- Fixes one end of a carbon tube to the top of a quadcopter's arm, so that the tube can neither slide nor turn.
- Tube: 8 mm outside, level, slid in lengthwise once this part is in place.
- Datum: middle of the foot, on the arm's flat top. The arm is 3 mm thick there, with two 2.2 mm holes at 6 mm to each side, across the tube; M2 screws come up from below.
- Room: a spinning motor's rim starts 6 mm from the datum along the tube, and blades pass 14 mm above the arm.
- Worst load: one leg's whole landing force, 43 N, passing into the tube.
- Outdoors; 12,000 a year.

Outline and bore both run along the tube, so an extruded profile gives them together, and is sawn at 8 mm. An extruded bore can stray by 0.15 mm either way, which would shut out the tube, so it is extruded at 7.8 mm and reamed to 8.11 mm, which anodising narrows to 8.1 mm. Its mouths are then chamfered, and the two threads drilled and tapped. At 12,000 a year that beats milling each one.

The ring is closed, with no slit or pinch screw. The 8.1 mm bore leaves 0.05 mm all round for glue, and the bond covers π × 8 × 8 = 200 mm². If all 43 N pulled along the tube, it would put 0.2 MPa on it. But a landing force is upright and crosses the tube, so it presses on 8 × 8 = 64 mm², at 0.7 MPa. The arm also leans as it bends, and the tube holds it back with an estimated 0.5 N·m. Over the 8 mm length that peaks near 6 × 500 / (8 × 8²) = 6 MPa, which a structural epoxy bears. A 0.3 mm chamfer at both mouths lets the tube in.

The section is 16 mm wide and 11.2 mm high, under the blades, with 1.55 mm of metal above and below the bore. Two M2 threads are tapped from the foot, 12 mm apart. About 0.95 mm remains between thread and bore and 1 mm outside the thread, so the profile cannot be much narrower at this pitch. R7 shoulders take off metal that carries nothing.

The metal is 6063 aluminium. Bare, it corrodes outdoors wherever it touches carbon, and nothing centres the tube in its glue, so the clamp is anodised 10 µm thick, after tapping and before the tube is bonded in. Each face grows by about 0.005 mm. That takes 0.02 mm off the threads' pitch diameter, which the normal play of an M2 screw allows.

The part in FreeCAD (millimetres):

```python
"""Tube clamp."""

import FreeCAD as App
import Part
from FreeCAD import Vector

TUBE_Z = 5.6
CLAMP_W = 16
CLAMP_L = 8
CLAMP_H = 11.2
CLAMP_R = 7
CLAMP_BORE = 8.1  # once anodised; reamed to 8.11
CLAMP_PITCH = 12


def rounded(corners, length):
    """A block of length along y, centred, through corners (x, z, radius)."""
    points = [Vector(x, -length / 2, z) for x, z, r in corners]
    face = Part.Face(Part.makePolygon(points + points[:1]))
    block = face.extrude(Vector(0, length, 0))
    for x, z, r in corners:
        if r:
            middle = Vector(x, 0, z)
            edges = [e for e in block.Edges if e.CenterOfMass.distanceToPoint(middle) < 0.001]
            block = block.makeFillet(r, edges)
    return block


CLAMP_OUTLINE = [(-CLAMP_W / 2, 0, 0.4), (CLAMP_W / 2, 0, 0.4), (CLAMP_W / 2, CLAMP_H, CLAMP_R), (-CLAMP_W / 2, CLAMP_H, CLAMP_R)]

clamp = rounded(CLAMP_OUTLINE, CLAMP_L)
clamp = clamp.cut(Part.makeCylinder(CLAMP_BORE / 2, CLAMP_L + 2, Vector(0, -CLAMP_L / 2 - 1, TUBE_Z), Vector(0, 1, 0)))
bore_edges = [e for e in clamp.Edges if isinstance(e.Curve, Part.Circle) and abs(e.Curve.Radius - CLAMP_BORE / 2) < 0.001]
clamp = clamp.makeChamfer(0.3, bore_edges)
for x in (-CLAMP_PITCH / 2, CLAMP_PITCH / 2):
    clamp = clamp.cut(Part.makeCylinder(1, CLAMP_H + 2, Vector(x, 0, -1)))  # M2

result = clamp
Part.show(result)
```
